Please design the outer flank of the truck's battery bay. It ties the drive end to the mast end past the battery. x runs forward from the steering axis, z up from the floor.

- Cross bulkheads, 10 mm thick, butt against its inner face at x = 263 to 273 and 520 to 530, up to z = 900. A bay floor meets it at z = 45 to 55.
- A rail lies on its top edge at z = 900.
- The battery, x = 283 to 495 and z = 165 to 797, rolls out sideways through it. Guide plates stand at x = 273 to 279 and 499 to 505.
- Neighbouring covers end at x = 92 and begin at x = 534. Keep 20 mm off the floor.

The drive wheel at x = 0 pushes up with 13.7 kN, shared by two flanks. Dry halls; hands will touch the edges. 120 a year.

The flank is a flat plate with one large opening, so I laser it from 10 mm S355, weld it in and paint it.

The opening is 220 x 687 mm. It is flush with the guides, leaves 4 mm on each side of the battery and starts 2 mm below it. Its lower corners are nearly square, at 5 mm radius, because the battery passes right beside them; the upper ones have 30 mm.

The opening makes the plate a frame. If I ignore the weights that relieve it, 6.9 kN of shear crosses 220 mm of opening, and I let the deeper band below take it all. That band is 118 mm high at its narrow end: 6.9 kN x 110 mm / 23,200 mm³ = 33 MPa.

The plate runs from x = 98 to 530, which leaves gaps of 6 and 4 mm to the covers. A shallow foot dips to z = 26. All larger edges are broken by 0.3 mm for hands.

CAD program (OpenSCAD, mm):

```openscad
// Side plate, drawn lying flat: x is the brief's x, y is the brief's z, and the thickness runs along z from 0.

$fn = 192;
eps = 0.01;

EDGE_BREAK = 0.3;  // on cut edges that a hand meets: large pieces are brushed before they are coated, small ones tumbled
SILL = 45;
BODY_TOP = 900;
SIDE_T = 10;
SIDE_X = 98;
SEAM_X = 530;
// Outlines run counterclockwise; each point is [x, y, corner radius].
SIDE_OUTLINE = [
    [SIDE_X, SILL, 8], [330, SILL, 60], [400, 26, 60], [495, 26, 30],
    [SEAM_X, SILL, 0], [SEAM_X, BODY_TOP, 0], [SIDE_X, BODY_TOP, 8]
];
WINDOW_X = [279, 499];
WINDOW_Z = [163, 850];
BATTERY_WINDOW = [
    [WINDOW_X[0], WINDOW_Z[0], 5], [WINDOW_X[1], WINDOW_Z[0], 5],
    [WINDOW_X[1], WINDOW_Z[1], 30], [WINDOW_X[0], WINDOW_Z[1], 30]
];

function xy(p) = [p[0], p[1]];

// The left-hand normal of the line from a to b.
function normal(a, b) = [a[1] - b[1], b[0] - a[0]] / norm(xy(b) - xy(a));

// The points of one corner p between a and b, with the outline moved inwards by inset.
function corner(a, p, b, inset) =
    let (
        n1 = normal(a, p),
        n2 = normal(p, b),
        miter = (n1 + n2) / (1 + n1 * n2),
        turn = atan2(n1[0] * n2[1] - n1[1] * n2[0], n1 * n2),
        r = sign(turn) * p[2],
        centre = xy(p) + r * miter,
        start = atan2(n1[1], n1[0]),
        steps = ceil($fn * abs(turn) / 360)
    )
    r == 0
        ? [xy(p) + inset * miter]
        : [for (i = [0 : steps])
            let (t = start + turn * i / steps)
            centre - (r - inset) * [cos(t), sin(t)]];

// A polygon with rounded corners.
function figure(points, inset = 0) =
    let (n = len(points))
    [for (i = [0 : n - 1])
        each corner(points[(i + n - 1) % n], points[i], points[(i + 1) % n], inset)];

// A solid through the figure at each [z, inset] level, from the bottom up.
module layered(points, levels) {
    n = len(figure(points));
    top = len(levels) - 1;
    polyhedron(
        points = [for (l = levels) for (p = figure(points, l[1])) [p[0], p[1], l[0]]],
        faces = concat(
            [[for (i = [0 : n - 1]) i]],
            [[for (i = [n - 1 : -1 : 0]) top * n + i]],
            [for (k = [0 : top - 1]) for (i = [0 : n - 1])
                let (j = (i + 1) % n)
                each [
                    [k * n + i, (k + 1) * n + i, (k + 1) * n + j],
                    [k * n + i, (k + 1) * n + j, k * n + j]
                ]]
        ),
        convexity = 4
    );
}

// A sheet with its outline chamfered on both sides.
module sheet(points, thick, size) {
    layered(points, [[0, size], [size, 0], [thick - size, 0], [thick, size]]);
}

// The cutter for an opening, flared to chamfer its edges on both sides.
module window(points, thick, size) {
    flare = -(size + eps);
    layered(points, [[-eps, flare], [size, 0], [thick - size, 0], [thick + eps, flare]]);
}

difference() {
    sheet(SIDE_OUTLINE, SIDE_T, EDGE_BREAK);
    window(BATTERY_WINDOW, SIDE_T, EDGE_BREAK);
}
```
